Please design the surface on which all ware stands in our rocking tray, without racks. It is loose, lifts out by hand and stands autoclaving at 121 °C.

The tray is polypropylene, 257 mm square inside at its floor, with walls that open by 1.5 degrees and a rim 15.5 mm above the floor. At rim height two elastic cords cross the tray and press the ware down.

It should take four microplates of 127.76 x 85.48 mm at once, or dishes, or 50 ml tubes, 29.3 mm in diameter, lying left to right without rolling. Ware weighs up to 5 kg in all.

The tray tips to left and right, 13 degrees each way. If a 25 ml dish is knocked over and the machine stopped at full tilt, the liquid must stay on this piece. Use is at 4 to 60 °C. Plan for 3,000 a year.

Silicone stands the autoclave and is soft enough to lift out under the cords. The mat is compression moulded in one piece, with a 2 mm floor.

Spikes replace the racks. They are 5 mm high, 10 mm apart in rows that run left to right, with 19.5 mm between rows. Plates and dishes stand on the tips. A 29.3 mm tube sinks between two rows, which stop it from rolling. The spikes taper from 2.6 to 1.3 mm so that they pull out of the mould.

A raised edge, 8 mm above the mat's floor, holds the spill. At full tilt 8 / tan 13° = 34.7 mm is wet: 0.5 x 8 x 34.7 x 248 mm = 34 ml. Sloshing while it runs is still to be tested.

Four plates set in a pinwheel need 128 + 85 = 213 mm of the 248 mm between the edges.

Outside it is 255 mm square; the 2 mm of play lets the silicone grow at 60 °C. From 20 °C it outgrows the polypropylene tray by (0.0003 x 255 - 0.00013 x 257) x 40 = 1.7 mm.

The model, in build123d:

```python
"""Mat."""

from math import radians, tan
from build123d import *

MAT, MAT_T, MAT_RIM = 255, 2, 10
SPIKE_D, SPIKE_H, SPIKE_GRID = 2.6, 5, (10, 19.5, 24, 13)
UP = (Align.CENTER, Align.CENTER, Align.MIN)


def taper(size, z0, z1, draft, radius, at=(0, 0)):
    """A block with round corners that has that size at z0 and narrows toward z1."""
    less = 2 * abs(z1 - z0) * tan(radians(draft))
    with BuildPart() as block:
        for z, d in ((z0, 0), (z1, less)):
            with BuildSketch(Plane((*at, z))):
                RectangleRounded(size[0] - d, size[1] - d, radius)
        loft(ruled=True)
    return block.part


with BuildPart() as spike:
    Cone(SPIKE_D / 2, 0.65, SPIKE_H, align=UP)
    fillet(spike.edges().sort_by(Axis.Z)[-1], 0.5)
with BuildPart() as mat:
    add(taper((MAT, MAT), 0, MAT_RIM, -1.5, 5))
    fillet(mat.faces().sort_by(Axis.Z)[0].edges(), 1)
    add(taper((MAT - 7, MAT - 7), MAT_T, MAT_RIM, -8, 4), mode=Mode.SUBTRACT)
    fillet(mat.edges().filter_by_position(Axis.Z, MAT_T - 0.1, MAT_T + 0.1), 2)
    fillet(mat.edges().group_by(Axis.Z)[-1], 0.8)
    with Locations((0, 0, MAT_T)), GridLocations(*SPIKE_GRID):
        add(spike.part)

result = mat.part
```
